Perforated side guards on a greenhouse machine are screwed to the column walls with M8 screws, four to a guard. The guard is a 3 mm sheet with a 10 mm round rod welded round its edge, centred on the sheet, so the rod stands 3.5 mm proud toward the column. Something has to hold the sheet off the painted wall at each screw, so that the rod doesn't touch and rattle. The screws are 20 mm long and must still reach at least 8 mm into threads behind the 3 mm wall. The load is the screw's clamping force. The place gets wet. Eight per machine make 320 a year.

The rod needs more than 3.5 mm, and the screw allows at most 20 − 8 − 3 − 3 = 6 mm. I settle on 5 mm, which leaves 1.5 mm between rod and wall and 9 mm of thread.

At that length the part is a disc and not a sleeve. It comes out of 5 mm S235 plate by laser, in one cut with its hole, and the plate's thickness sets the length. Sawing 5 mm slices from tube would leave burrs and uneven lengths. The outside is 20 mm, so the clamping force spreads beyond the screw's head on both thin sheets. The 9 mm hole passes the M8 screw freely. Zinc plating keeps rust off the paint.

The model, in FreeCAD:

```python
"""Guard spacer."""

import FreeCAD as App
import Part
from FreeCAD import Vector

CLEAR = {4: 4.5, 5: 5.5, 6: 6.6, 8: 9, 10: 11, 12: 13.5, 14: 16}
COL_IN = 1043
SPACER_D = 20
GUARD_OUT = 1036.5
GUARD_T = 3
GUARD_SPACE = COL_IN - GUARD_OUT - GUARD_T / 2

d = SPACER_D
bore = CLEAR[8]
length = GUARD_SPACE

sleeve = Part.makeCylinder(d / 2, length)
sleeve = sleeve.cut(Part.makeCylinder(bore / 2, length + 2, Vector(0, 0, -1)))

result = sleeve
Part.show(result)
```
